Two faired struts tie an aircraft's tailplane to its tail cone, one on each side, sloping down and out at 42°. Measured along the slope from the thrust line, each fills the space between a stub on the cone, which ends at 66 mm, and a foot on the tailplane, which begins at 248 mm. Both ends have the same symmetrical section, 100 mm in chord and 11.5% thick, and the lower one lies 68 mm further aft. A 6 mm carbon tube runs through all three at 30% of the chord. The stub also carries a 4 mm peg, 6 mm long, at 55%. The tailplane may push or pull with 20 N at the foot, at up to 30 m/s. Six struts are needed a year, and one shape for both sides would be welcome.

The carbon tube can carry the load, so this piece mainly has to hold a smooth section round it. Seen from above, the foot lies 151 mm from the stub, so even with no help from the other strut, the tube (17 mm³) would bear 20 N x 151 mm / 17 = 178 MPa, which carbon takes easily.

I sinter the fairing in PA12 with a 0.8 mm skin and one inner rib, and build it with the span upright, so each layer is a whole section. Solid webs 12 mm long at both ends give the tube its bond. The root has a hole for the peg, which stops the fairing from turning on the tube.

A 4.2 mm way through the rib and the lower end lets the powder out, and the foot covers it afterwards. The trailing edge is 1.2 mm thick so that it prints. As the section is symmetrical, one shape turned over serves both sides.

The model, in CadQuery:

```python
"""Tail panel. A strut from the tail cone to the tailplane."""

import math
import cadquery as cq

PEG_D = 4
PEG_LENGTH = 6
PRINT_PLAY = 0.3
TAIL_Y = (0, 262)  # its span runs down and out from the thrust line to the tailplane
TAIL_X = (-462, -560)
CHORD = 100
THICK = 0.115
TAIL_ROOT_Y = 66
TAIL_FOOT_Y = 248
TRAILING_EDGE = 1.2  # blunt enough to print
TAIL_SKIN = 0.8
RIB = 1.4
END_RIB = 2
TAIL_RIB_Y = 160
SPAR_F = 0.3
SPAR_Y = 14
SPAR_LENGTH = 265
SPAR_D = 6
LEAD_F = 0.55
LEAD_D = 4.2


def half_thick(f):
    """Half the thickness of a NACA four-digit section at the part f of its chord."""
    return CHORD * 5 * THICK * (0.2969 * math.sqrt(f) - 0.126 * f - 0.3516 * f ** 2 + 0.2843 * f ** 3 - 0.1036 * f ** 4) + f * TRAILING_EDGE / 2


def spot(y, f=0):
    """The point on the mean line at the part f of the chord."""
    x = TAIL_X[0] + (TAIL_X[1] - TAIL_X[0]) * (y - TAIL_Y[0]) / (TAIL_Y[1] - TAIL_Y[0])
    return cq.Vector(x - f * CHORD, y, 0)


def foil(y):
    """The section at y."""
    upper = [(-f * CHORD, half_thick(f)) for f in ((k / 12) ** 2 for k in range(13))]
    lower = [(x, -z) for x, z in reversed(upper)]
    up = (0, upper[1][1])
    dx, dz = ((b - a) * 1.04 for a, b in zip(upper[-2], upper[-1]))
    steps = list(range(13))
    return (
        cq.Workplane("XZ", origin=spot(y).toTuple())
        .spline(upper, tangents=[up, (dx, dz)], parameters=steps, scale=False)
        .lineTo(*lower[0])
        .spline(lower, tangents=[(-dx, dz), up], parameters=steps, scale=False)
        .close()
        .val()
    )


def foil_room(y, wall):
    """The hollow of the section at y."""
    front, rear = math.sqrt(3.5 / CHORD), math.sqrt(0.92)
    upper = []
    for k in range(9):
        f = (front + (rear - front) * k / 8) ** 2
        slope = abs(half_thick(f + 0.005) - half_thick(f)) / (0.005 * CHORD)
        upper.append((-f * CHORD, half_thick(f) - wall * math.hypot(1, 1.3 * slope + 0.1)))
    lower = [(x, -z) for x, z in reversed(upper)]
    steps = list(range(9))
    return (
        cq.Workplane("XZ", origin=spot(y).toTuple())
        .spline(upper, parameters=steps)
        .lineTo(*lower[0])
        .spline(lower, parameters=steps)
        .close()
        .val()
    )


def loft(*sections):
    return cq.Workplane(obj=cq.Solid.makeLoft(list(sections), True))


def rod(d, a, b):
    return cq.Workplane(cq.Plane(a, (0, 0, 1), b - a)).circle(d / 2).extrude((b - a).Length)


def spar_post(y0, y1):
    """A web from skin to skin that the spar is bonded into."""
    a, b, half = spot(y0, SPAR_F), spot(y1, SPAR_F), SPAR_D / 2 + 2.5
    corners = [(a.x - half, y0), (a.x + half, y0), (b.x + half, y1), (b.x - half, y1)]
    return cq.Workplane("XY").polyline(corners).close().extrude(50, both=True)


y0, y1 = TAIL_ROOT_Y, TAIL_FOOT_Y
way = (spot(y1) - spot(y0)).normalized()

# The hollows between the ribs, less what stands in them
bays = (
    loft(foil_room(y0 + END_RIB, TAIL_SKIN), foil_room(y1 - END_RIB, TAIL_SKIN))
    .cut(cq.Workplane("XY").box(2000, RIB, 100).translate((0, TAIL_RIB_Y, 0)))
    .cut(spar_post(y0, y0 + 12))
    .cut(spar_post(y1 - 12, y1))
)

spar_start = spot(SPAR_Y, SPAR_F)
spar_bore = rod(SPAR_D + PRINT_PLAY, spar_start, spar_start + way * (SPAR_LENGTH + 1))

# A round way through the ribs, for leads and for the printer's powder
lead_way = rod(LEAD_D, spot(y0 + 20, LEAD_F), spot(y1 + 3, LEAD_F))

# The hole for the peg of the next panel
peg_at = spot(y0, LEAD_F)
peg_hole = rod(PEG_D + PRINT_PLAY, peg_at - way * 2, peg_at + way * (PEG_LENGTH + 4 * PRINT_PLAY))

result = (
    loft(foil(y0), foil(y1))
    .cut(bays)
    .cut(spar_bore)
    .cut(lead_way)
    .cut(peg_hole)
)
```
